- Carries two fans behind the vents in a cabinet's side panel. They must draw outside air only, and no finger may reach them through the vents' side.
- Datum: the panel's inside face (x inward), the vents' centre line (y), the floor (z).
- Vents: 14 mm squares within y ±148, z 54 to 189.
- A frame tube lies along the panel at x 20 to 61, z 0 to 40.
- Fans: 120 × 120 × 25 mm, 160 g, holes for M4 on a 105 mm square.
- Two M4 studs stand in the floor at x 88.5, y ±144.
- Other equipment begins at x 116.
- The panel comes off for service without touching the fans.
- 30 a year.

One folded sheet does three jobs: wall, duct and guard. The wall stands at x 68.5, just inside the frame tube. The fans sit side by side on it, centred at y ±70 and z 121.5, and end at x 95.

Top and sides fold toward the panel as a hood. It encloses the whole field of vents and stops 1 mm short of the panel, so little cabinet air comes in there and the panel comes off freely. The sides start at z 42, just over the tube. Left open, the gaps beside the tube, the 2 mm over it, the 1 mm before the panel and a 2 mm slit along each top corner of the hood would come to about 3,440 mm², against 9,800 mm² of vents: about a quarter of the air would be warm, where only outside air may come in. So soft foam 20 mm wide is stuck to the tube under each side of the hood: 25 mm thick toward the panel and 10 mm toward the wall, both from the floor to z 43, and 3 mm on top. A strip 10 mm wide and 3 mm thick is stuck to the panel's inside face round the vents, from y ±149 and z 190 outward and down to z 43, so that the hood's edge presses into it. The gaps that they fill are 20, 8, 2 and 1 mm, so all the foam stays squeezed. Tape closes the hood's two top corners. Foam and tape are fitted with the bracket; tube and panel need no hole or cut for them.

In front of each fan, seventeen slots 3.5 mm wide, at a pitch of 6.5 mm, let air through and keep a finger out. The blades turn 8 mm behind the slots' front. Slots of 8 mm would need 20 mm there by ISO 13857, and the 14 mm vents would need 120 mm and have 78 mm; for slots up to 4 mm, 2 mm is enough. The 0.5 mm below that limit is for the laser's tolerance and for a web that a finger pushes aside. Both fans' slots together open about 11,200 mm², still more than the vents. Eight press nuts take the fan screws, so nobody has to hold a nut inside the hood. A 30 mm foot goes over the two studs.

1.5 mm DC01 is laser-cut with its slots and bend reliefs, then folded. Zinc protects it.

CAD program (CadQuery, mm):

```python
"""Fan bracket. Its hood leads air from the side panel's vents to the fans, through slots in its wall.

x = 0 is the wall's face toward the panel, 68.5 from the panel's inside face; y = 0 is the vents' centre line and z = 0 the floor.
"""

import math
import cadquery as cq

CLEAR = {2: 2.4, 2.5: 2.9, 3: 3.4, 4: 4.5, 5: 5.5, 6: 6.6, 8: 9, 10: 11}
CLINCH_NUT = {3: (4.2, 6.3), 4: (5.4, 7.9)}
SKIRT_Z = 130
SHEET, BEND_R = 1.5, 1.5
TUBE = 40
PAN_T = 3
PAN_Z = SKIRT_Z + SHEET
FLOOR_Z = PAN_Z + PAN_T
FAN = 120
FAN_PCD = 105
FAN_Y = 70
FAN_Z = 256
FAN_WALL, FAN_HOOD, GRILLE, GRILLE_PITCH = (304, 195, 30), 67.5, 3.5, 6.5  # slots up to 4 keep a finger off the blades, 8 behind their front
BOTH = (-1, 1)


def lip(work, u, v, du, dv, leg, t=SHEET, r=BEND_R):
    """Section of a bend and its flange: the outer corner lies at (u, v), the wall runs along dv and the flange along du."""
    outer = r + t
    cu, cv = u + du * outer, v + dv * outer
    k = math.sqrt(0.5)
    return (
        work.moveTo(u, cv)
        .threePointArc((cu - du * outer * k, cv - dv * outer * k), (cu, v))
        .lineTo(u + du * leg, v)
        .lineTo(u + du * leg, v + dv * t)
        .lineTo(cu, v + dv * t)
        .threePointArc((cu - du * r * k, cv - dv * r * k), (u + du * t, cv))
        .close()
    )


half, top, zone, r = FAN_WALL[0] / 2, FAN_WALL[1], BEND_R + SHEET, FAN / 2 - 2
low = TUBE + 2  # foam on the tube closes the gaps under the hood's sides

bracket = (
    cq.Workplane("YZ")
    .polyline([
        (-half, zone), (half, zone), (half, low - SHEET), (half - zone - 1, low - SHEET),
        (half - zone - 1, low), (half - zone, low), (half - zone, top - zone), (zone - half, top - zone),
        (zone - half, low), (zone + 1 - half, low), (zone + 1 - half, low - SHEET), (-half, low - SHEET),
    ])
    .close()
    .extrude(SHEET)
)
foot = lip(cq.Workplane("XZ"), 0, 0, 1, 1, FAN_WALL[2]).extrude(half, both=True)
roof = lip(cq.Workplane("XZ"), SHEET, top, -1, -1, FAN_HOOD + SHEET).extrude(half - zone, both=True)
bracket = bracket.union(foot).union(roof)

for s in BOTH:
    side = lip(cq.Workplane("XY", origin=(0, 0, low)), SHEET, s * half, -1, -s, FAN_HOOD + SHEET).extrude(top - zone - low)
    bracket = bracket.union(side)

for s in BOTH:
    openings = cq.Workplane("YZ", origin=(0, s * FAN_Y, FAN_Z - FLOOR_Z))
    for k in range(-8, 9):
        height = 2 * math.sqrt(r ** 2 - (k * GRILLE_PITCH) ** 2)
        openings = openings.moveTo(k * GRILLE_PITCH, 0).slot2D(height, GRILLE, 90)
    openings = openings.rarray(FAN_PCD, FAN_PCD, 2, 2).circle(CLINCH_NUT[4][0] / 2).extrude(SHEET)
    bracket = bracket.cut(openings)

feet = (
    cq.Workplane("XY")
    .pushPoints([(FAN_WALL[2] - 10, s * (half - 8)) for s in BOTH])
    .circle(CLEAR[4] / 2)
    .extrude(SHEET)
)
result = bracket.cut(feet)
```
